An electric screwdriver, 58 × 44 mm, stands upright on this bracket in front of a robot's sprung slide, with its 22 mm chuck hanging through. From the bit's axis, the slide's face is 33 mm behind, with two M4 screws 14 mm apart and two 4 mm dowels 32 mm apart; the screwdriver is held from below by M3 screws at ±24.5 and ±16 mm and located by 4 mm dowels at ±23.5 mm. On the way to the slide the bracket passes a notch 56 mm wide in a cover, 24 mm behind the axis. In a crash the bit pushes up with 310 N, normally with about 30, and the need is 300 a year.

I mill a flat plate of 6061-T6, 10 thick. The screwdriver stands on its top, and the back edge butts on the slide.

A slot 24 wide, open to the front, clears the chuck by 1 mm all round. It leaves two arms 20 wide with the M3 holes and the pressed dowels. Behind them the plate narrows from 64 to a neck of 50, which passes the cover's notch with more than 2 mm a side.

A crash gives 310 × 33 = 10 N m. In the neck that is 10,200 / (50 × 10² / 6) = 12 MPa. The joint is the weaker place: the screws lie only 5 mm from the edge that they tip about, so each M4 takes about 1 kN. Their threads are 10 deep. Dowels set the bit's line and take the screwdriver's twist. The fork is anodised.

CAD program (CadQuery, mm):

```python
"""Driver fork. The bit's axis stands at x = 0, y = -80; the slide's face is at y = -47, and the fork's top at z = -74."""

import math
import cadquery as cq

PITCH = {3: 0.5, 4: 0.7, 5: 0.8, 6: 1.0, 8: 1.25}
CLEAR = {3: 3.4, 4: 4.5, 5: 5.5, 6: 6.6, 8: 9.0}
LEAD_IN = 0.4
PRESSED, SLIDING, PILOT_UNDER, PILOT_PAST = -0.02, 0.03, 0.2, 0.6  # a dowel's two reamed holes against its diameter; the pilot of a blind one


def pair(half, middle=0):
    return middle - half, middle + half


MINI_BLOCK_15 = (42.1, 26.7, 32, 16, 4, (20, 25), 3, 4)
MINI_BLOCK_12 = (34.7, 21.7, 27, 13, 3, (15, 20), 3, 3.5)
SLIDE_T = 10
SLIDE_Y = -MINI_BLOCK_15[3] - SLIDE_T
CARRIER_T = 8
CARRIER_Y = SLIDE_Y - MINI_BLOCK_12[3] - CARRIER_T
BIT_Y, SEAT_Z, FORK_W, FORK_NECK, FORK_GAP = -80, (-84, -74), 64, 50, 24
FORK_HOLES, FORK_DOWELS = [[(x, CARRIER_Y, sum(SEAT_Z) / 2) for x in pair(half)] for half in (7, 16)]
SMALL_DOWEL, SMALL_DOWEL_OUT = (4, 12), 5  # diameter and length; how far it stands out of its pressed hole
DRIVER_D = 44
PORT_X, PORT_Y = pair(24.5), pair(16)
DRIVER_DOWELS = [(x, BIT_Y, SEAT_Z[1]) for x in pair(23.5)]


def turned(profile, plane, places):
    """A profile of (diameter, height) revolved about the plane's y direction at each place."""
    points = [(d / 2, h) for d, h in profile]
    tools = cq.Workplane(plane)
    for at in places:
        tools = tools.add(cq.Workplane(plane, origin=at).polyline(points).close().revolve(360, (0, 0), (0, 1)))
    return tools.combine()


def seat(plane, places, d, depth):
    """A bore with a lead-in chamfer."""
    return turned([(0, 0), (d + 2 * LEAD_IN, 0), (d, -LEAD_IN), (d, -depth), (0, -depth)], plane, places)


def blind_seat(plane, places, d, depth, point=118):
    """A blind reamed hole, with its pilot and the drill's point under it."""
    pilot, drilled = round(d - PILOT_UNDER, 1), depth + PILOT_PAST
    tip = drilled + pilot / 2 / math.tan(math.radians(point / 2))
    return turned([(0, 0), (d + 2 * LEAD_IN, 0), (d, -LEAD_IN), (d, -depth), (pilot, -depth), (pilot, -drilled), (0, -tip)], plane, places)


def tap(plane, places, m, depth):
    """A blind metric thread, with its tap drill and the drill's point under it."""
    core, drilled = m - PITCH[m], depth + 2 * PITCH[m]
    return turned([(0, 0), (m, 0), (m, -depth), (core, -depth), (core, -drilled), (0, -drilled - 0.3 * core)], plane, places)


def make_driver_fork():
    front, back, height = BIT_Y - DRIVER_D / 2 + 1, BIT_Y + DRIVER_D / 2, SEAT_Z[1] - SEAT_Z[0]
    half = [(FORK_W / 2, front), (FORK_W / 2, back - 5), (FORK_NECK / 2, back + 2), (FORK_NECK / 2, CARRIER_Y)]
    fork = (
        cq.Workplane("XY", origin=(0, 0, SEAT_Z[0]))
        .polyline(half + [(-x, y) for x, y in reversed(half)])
        .close()
        .extrude(height)
    )
    for y, radius in ((front, 4), (back - 5, 2), (back + 2, 7)):
        fork = fork.edges("|Z").filter(lambda e: abs(e.Center().y - y) < 0.01).fillet(radius)
    fork = (
        fork.copyWorkplane(cq.Workplane("XY", origin=(0, BIT_Y, SEAT_Z[1])))
        .pushPoints([(0, -DRIVER_D / 2)])
        .slot2D(DRIVER_D + FORK_GAP, FORK_GAP, 90)
        .cutBlind(-height)
        .pushPoints([(x, y) for x in PORT_X for y in PORT_Y])
        .hole(CLEAR[3])
    )
    return (
        fork.cut(tap("XY", FORK_HOLES, 4, 10))
        .cut(blind_seat("XY", FORK_DOWELS, SMALL_DOWEL[0] + SLIDING, SMALL_DOWEL_OUT + 1))
        .cut(seat("XZ", DRIVER_DOWELS, SMALL_DOWEL[0] + PRESSED, height))
    )


result = make_driver_fork()
```
